Behind an oven's lagged chamber and in front of its screwed rear cover, heat must be held back so that the cover stays fit to touch. The chamber runs at 250 °C; its lagging ends 52 mm in front of the cover's inner face. Boards at the sides leave 593.5 mm, and those at floor and roof 612.5 mm. No pipe or wire crosses the space. A service engineer must get at the heaters and the temperature probe behind this part, with only the cover taken off. Production is 600 ovens a year.

Access decides how this piece is held: not at all. It stands on the floor board and lifts out once the cover is off, so it has to be one rigid slab and not loose wool. Ceramic fibre board keeps its shape and stands the heat. Its dust endangers whoever routs it or draws it out, and that of refractory ceramic fibre is classed as a carcinogen. The board is therefore of alkaline earth silicate wool, which is not so classed and stands 250 °C as well. It is routed under extraction, and whoever draws it out wears a dust mask.

There are 52 mm between lagging and cover. A 40 mm slab set against the lagging uses most of it and leaves 12 mm of air before the cover.

The slab is 592 wide and 610.5 high. That leaves 0.75 mm at each side and 2 mm under the roof board, enough to tilt and draw it out without breaking edges. As nothing crosses the space, it needs no holes for pipes or wires.

A plain slab couldn't be gripped, though: its face would be flat, and no finger enters gaps of 0.75 and 2 mm. It therefore has four through holes of 6 mm at mid-height, 60 and 160 mm to either side of its middle. A loop of 3 mm glass cord through each pair, slack enough for a hand, lies in the 12 mm of air. On the other face the cord presses into the soft lagging; should it hold the slab off by its own 3 mm, 9 mm of air would remain. Routing the outline and drilling these holes are the only operations on the board.

CAD program (FreeCAD, mm):

```python
"""Back insulation, drawn lying flat about its middle: x is its width, y its height, and z = 0 the face against the lagging."""

import FreeCAD as App
import Part
from FreeCAD import Vector

HEIGHT = 674
BOTTOM = 82  # the castors' height
TOP = BOTTOM + HEIGHT
SHEET, PLATE = 1.5, 2  # skins; base and front panel
FLOOR = BOTTOM + PLATE
PARTITION_X = 670
BEARER_H = 18
SKID_Z = FLOOR + BEARER_H
LAGGING = 40
BAY_LAGGING = 35
THIN_LAGGING = 20
CORD_HOLE, CORD_XS = 6, (-160, -60, 60, 160)  # each pair takes a pull loop of 3 mm glass cord

LINED_XS = (SHEET + LAGGING, PARTITION_X - BAY_LAGGING)  # the side slabs' inner faces
LINED_W = LINED_XS[1] - LINED_XS[0] - 1.5
LINED_ZS = (SKID_Z + THIN_LAGGING, TOP - SHEET - THIN_LAGGING)
w = LINED_W
h = LINED_ZS[1] - LINED_ZS[0] - 2
t = LAGGING

slab = Part.makeBox(w, h, t, Vector(-w / 2, -h / 2, 0))  # alkaline earth silicate wool, not refractory ceramic fibre
for x in CORD_XS:
    slab = slab.cut(Part.makeCylinder(CORD_HOLE / 2, t + 2, Vector(x, 0, -1)))

result = slab
Part.show(result)
```
